This part forms one broad wall and both end walls of a sealed, oil-filled capacitor case.

Datum: centre of the case, on the inside of its floor; x across, y along, z up.
- A pack 116.2 mm wide and 247.5 mm long slides in from above.
- One folded piece closes the floor (z = 0) and the other broad wall (inside face x = 58.48 mm), with a 2.5 mm inside radius between them. Its side edges lie at y = ±125.24 mm.
- The lid, 116.7 x 248.7 mm, has its top at z = 255 mm and is joined all round from above.
- The 1.9 l of oil has no outlet and grows by 0.038 l when warm. This broad wall takes half.
- The 13 kg unit hangs from its two ends, 64 N each.
- Frame members limit y to ±128.9 mm. Busbars cross at z = 290 mm and need 12 mm of air.
- Oil-tight for life, at 600 a year.

Every seam is a possible leak, so the three walls are one U of 1.52 mm DC01 steel, laser cut, folded twice and painted. Two of the upright corners then need no weld.

- The end walls are 252 mm apart outside. The closing piece stops halfway across their 1.52 mm edges, which leaves a 0.76 mm step for an outside corner weld.
- The lower free corners are rounded to 2.5 mm, to seat in the closing piece's fold.
- The walls are 267 mm high, 12 mm above the lid. A fillet weld can run in that corner all round, and the busbars still clear the rim by 23 mm.
- The broad wall is plain and thin so that it can bulge: 19,000 mm³ over 249 x 252 mm is 0.3 mm on average. The hanging load enters through the end walls.

The part in OpenSCAD (millimetres):

```openscad
// Case shell. One broad wall and both ends.

$fn = 96;

CASE_W = 120;
CASE_L = 252;
CASE_H = 267;
CASE_T = 1.52;
BEND_R = 2.5;  // all steel sheet
IN_W = CASE_W - 2 * CASE_T;
eps = 0.01;

// Area inside the bent sheet's outline, set in from the case's outside, up to x = end.
module outline(inset, r, end) {
    hull() {
        for (s = [-1, 1])
            translate([-CASE_W / 2 + inset + r, s * (CASE_L / 2 - inset - r)])
                circle(r);
        translate([end - 1, -CASE_L / 2 + inset])
            square([1, CASE_L - 2 * inset]);
    }
}

// Section of the sheet, with inner radius BEND_R.
module section() {
    difference() {
        outline(0, BEND_R + CASE_T, IN_W / 2);
        outline(CASE_T, BEND_R, IN_W / 2 + 1);
    }
}

// Rounds the bottom corners at the open side.
module corner_cut() {
    rotate([90, 0, 0])
        linear_extrude(CASE_L + 2, center = true)
            difference() {
                translate([IN_W / 2 - BEND_R, -eps])
                    square(BEND_R + eps);
                translate([IN_W / 2 - BEND_R, BEND_R])
                    circle(BEND_R);
            }
}

difference() {
    linear_extrude(CASE_H) section();
    corner_cut();
}
```
